- Supports a short vertical shaft that carries two belt pulleys below it, between a robot's roll motor and its spindle.
- Datum: the top of a 4 mm plate, heights upward. The plate has a 32.3 mm hole and two M4 threads on a 46 mm circle.
- Bearings on the shaft: two of size 10 × 26 × 8, from −3 to 5 mm and from 12 to 20 mm.
- Belts: 349 N at −31 mm and 105 N at −13.5 mm, at peak torque, before pre-tension.
- Below: the upper pulley's hub reaches up to −5 mm.
- Speed: 1,200 rpm.
- The plate is slid to tension the belts, so this piece needs no exact place on it.
- Closed, dry space. 4,000 a year.

Both belts pull below the bearings, so the lower one carries most: 349 × 47 / 15 + 105 × 29.5 / 15 = 1.3 kN at most before pre-tension, if both belts pulled the same way. It is therefore set down into the plate's hole, near the pulleys.

The piece is turned from 6061-T6. A 31.96 mm spigot reaches 3 mm into the 4 mm plate and stays clear of the pulley's hub. The 54 mm flange, 5 mm thick, takes the two M4 screws. Above it the body is 32 mm, which leaves a 3 mm wall round the bearings.

Both seats are bored to 25.99 mm, 0.01 mm tight on the bearings. Between them a land of 23 mm bore, 7 mm long, gives each outer ring a shoulder and sets their spacing. The upper bearing ends flush with the housing's top.

CAD program (CadQuery, mm):

```python
"""Idler housing. The plate's top, from which the brief counts heights, lies at z = 299 here."""

import math
import cadquery as cq

CLEAR = {3: 3.4, 4: 4.5, 5: 5.5, 6: 6.6, 8: 9}  # ISO 273 medium
PLAY = 0.04
BORE_FIT = 0.01
LEAD_IN = 0.5
PLATE = 4


def polar(r, angle, centre=(0, 0)):
    return (centre[0] + r * math.cos(math.radians(angle)), centre[1] + r * math.sin(math.radians(angle)))


def circle_of(d, count, start=0, centre=(0, 0)):
    return [polar(d / 2, start + 360 * k / count, centre) for k in range(count)]


ARM2_RIM = 295
SMALL_MOTOR = (40, 58, 30, 46, 8, 22, 38)
MOTOR_EAR = 5
SMALL_MOTOR_SCREWS = circle_of(SMALL_MOTOR[3], 2, 45)
PLATE_TOP = ARM2_RIM + PLATE
IDLER_BEARING, IDLER_BEARINGS_Z, IDLER_TOP = (10, 26, 8), (296, 311), 319  # 6000
IDLER_SEAT, IDLER_LAND_Z = IDLER_BEARING[1] - BORE_FIT, IDLER_BEARINGS_Z[0] + IDLER_BEARING[2]
IDLER_BODY = 32
IDLER_HOUSING = ([(IDLER_BODY - PLAY, IDLER_BEARINGS_Z[0], PLATE_TOP), (54, PLATE_TOP, PLATE_TOP + MOTOR_EAR), (IDLER_BODY, PLATE_TOP + MOTOR_EAR, IDLER_TOP)],
                 [(IDLER_SEAT, IDLER_BEARINGS_Z[0], IDLER_LAND_Z), (23, IDLER_LAND_Z, IDLER_BEARINGS_Z[1]), (IDLER_SEAT, IDLER_BEARINGS_Z[1], IDLER_TOP)])


def turned(profile):
    """Revolves an outline of (radius, z) about the z axis."""
    return cq.Workplane("XZ").polyline(profile).close().revolve(360, (0, 0), (0, 1))


def stepped(steps, inside=False):
    """The contour (radius, z) of a row of (diameter, from, to), with a lead-in on each edge that stands out."""
    way, points = (1 if inside else -1), []
    for k, (d, z0, z1) in enumerate(steps):
        free = [not 0 <= n < len(steps) or way * (steps[n][0] - d) > 3 * LEAD_IN for n in (k - 1, k + 1)]
        points += [(d / 2 + way * LEAD_IN, z0), (d / 2, z0 + LEAD_IN)] if free[0] else [(d / 2, z0)]
        points += [(d / 2, z1 - LEAD_IN), (d / 2 + way * LEAD_IN, z1)] if free[1] else [(d / 2, z1)]
    return points


def lathe_body(outside, inside):
    return turned(stepped(outside) + stepped(inside, True)[::-1])


screw_holes = (
    cq.Workplane("XY", origin=(0, 0, PLATE_TOP))
    .pushPoints(SMALL_MOTOR_SCREWS)
    .circle(CLEAR[4] / 2)
    .extrude(MOTOR_EAR)
)
housing = lathe_body(*IDLER_HOUSING).cut(screw_holes)

result = housing
```
